- This is the side wall of a shallow box behind a robot's base, where the cabinet's cables plug in.
- Datum: the base's machined face and the box's centre. The outer face of the connector plate lies 90 mm out. Of that, a gasket takes 1.7 mm, a mounting flange 5 mm and the plate 3 mm. Flange and plate are mild steel and are joined to this part for good, watertight.
- Inside, three receptacle flanges reach 110 mm to each side of the centre and 63 mm down. A circuit board reaches 62 mm up.
- Outside, screw heads 10 mm across stand on a 270 × 170 mm rectangle, at its corners and the middles of its long sides. A hex key must reach them.
- Spatter and splashes; someone will step on it, so allow 1 kN.
- One per robot, 1,000 a year.

The wall has to clear 220 × 126 mm inside and stay within the screw heads, 260 × 160 mm, outside. A standard 250 × 150 × 5 hollow section fits between: its inside is 240 × 140, and 5 mm remains to the heads for the weld.

A saw cut gives the whole part. Folding it from sheet would add a seam that could leak. The length is what the neighbours leave: 90 − 1.7 − 5 − 3 = 80.3 mm, with both ends square for the weld seams.

S235 welds readily to the flange and plate. Strength doesn't decide the wall: 1 kN at 80 mm puts less than 1 MPa on the section as a whole, and a heel bends the wall itself with about 40 MPa. The 5 mm is for tight welding without burning through. The section's rounded corners, 10 mm outside, let the seam run round without a stop. The part has no holes, so nothing else needs sealing.

CAD program (CadQuery, mm):

```python
"""Connector box."""

import cadquery as cq

BOX_W, BOX_H, BOX_WALL, BOX_DEEP, BOX_PLATE = 250, 150, 5, 90, 3  # an EN 10219 hollow section between a flange and a plate
BOX_GAP = 1.7


def box_outline(grow=0):
    return (
        cq.Sketch()
        .rect(BOX_W + 2 * grow, BOX_H + 2 * grow)
        .vertices()
        .fillet(2 * BOX_WALL + grow)
        .reset()
    )


length = BOX_DEEP - BOX_PLATE - BOX_GAP - BOX_WALL
base = cq.Workplane("XY", origin=(0, 0, BOX_GAP + BOX_WALL))

box = (
    base.placeSketch(box_outline())
    .extrude(length)
    .cut(base.placeSketch(box_outline(-BOX_WALL)).extrude(length))
)

result = box
```
